Between the end flange and the folded wall of a vacuum hose, a spacer must keep the folds clear of the clamps and carry 1,200 N along the axis, with vacuum inside, air outside and up to 150 °C in use and 200 °C when baked out. Measured from the flange's shoulder, it stands in a 304L socket 107.7 mm across and 2.5 mm deep, with a 99.4 mm bore to continue; claws pass outside it up to 19.5 mm, reaching in to 110 mm diameter; and at the far end it must hold a thin 304L cuff, stiffened to 99.48 mm outside, whose edge lies at 28.4 mm, tightly over at least 2 mm. The first fold may lean back to 30 mm at diameters above 105 mm. Both joints must be leak-tight, and we need 2,000 pieces a year.

A plain tube does this, in 304L to weld to both neighbours. Stock tube is skimmed inside and out in one chucking, which makes it round, then parted and faced.

The outside is 107.5 mm, for 0.2 mm play in the socket, and clears the claws. The bore is 99.4 mm, flush with the flange and 0.08 mm tight on the cuff. Warming the tube by 130 °C opens the bore by 0.22 mm, so it slips on and shrinks tight.

The length is 31.4 mm, which laps the cuff by 3 mm. A 0.5 mm radius at the mouth leads the cuff in and leaves 2.5 mm of full bore to grip it. A 3 mm chamfer outside brings the tube down to 104.3 mm diameter at 30 mm, clear of the leaning fold.

The wall is 4.05 mm. Away from the welds, 1,200 N pulls it to only about 1 MPa, so the two fits set it, not strength.

The model, in CadQuery:

```python
"""Neck."""

import cadquery as cq

LENGTH = 250  # face to face
BREAK = 0.3  # on turned edges; those that are welded stay square
SOCKET_AT = 7.5  # shoulder that seats the neck
NECK_D = 107.5
NOSE = 3  # chamfer that leaves the first convolution room to flex
MOUTH_R = 0.5  # leads the cuff in
BELLOWS_BORE = 99
FOLDS, FOLDED_L = 20, 175
PLY = 0.2
CUFF_L = 3  # lies in the neck
TRIM = 2.75  # cut off each end after forming
BORE = BELLOWS_BORE + 2 * PLY  # of necks and flanges
PITCH = FOLDED_L / FOLDS
FORMED_L = FOLDED_L + PITCH
BELLOWS_L = FORMED_L - 2 * TRIM
NECK_L = (LENGTH - BELLOWS_L) / 2 + CUFF_L - SOCKET_AT


bore, tube = BORE / 2, NECK_D / 2
neck = (
    cq.Workplane("XZ")
    .moveTo(bore, 0)
    .lineTo(tube - BREAK, 0)
    .lineTo(tube, BREAK)
    .lineTo(tube, NECK_L - NOSE)
    .lineTo(tube - NOSE, NECK_L)
    .lineTo(bore + MOUTH_R, NECK_L)
    .tangentArcPoint((-MOUTH_R, -MOUTH_R), relative=True)
    .close()
    .revolve(360, (0, 0, 0), (0, 1, 0))
)

result = neck
```
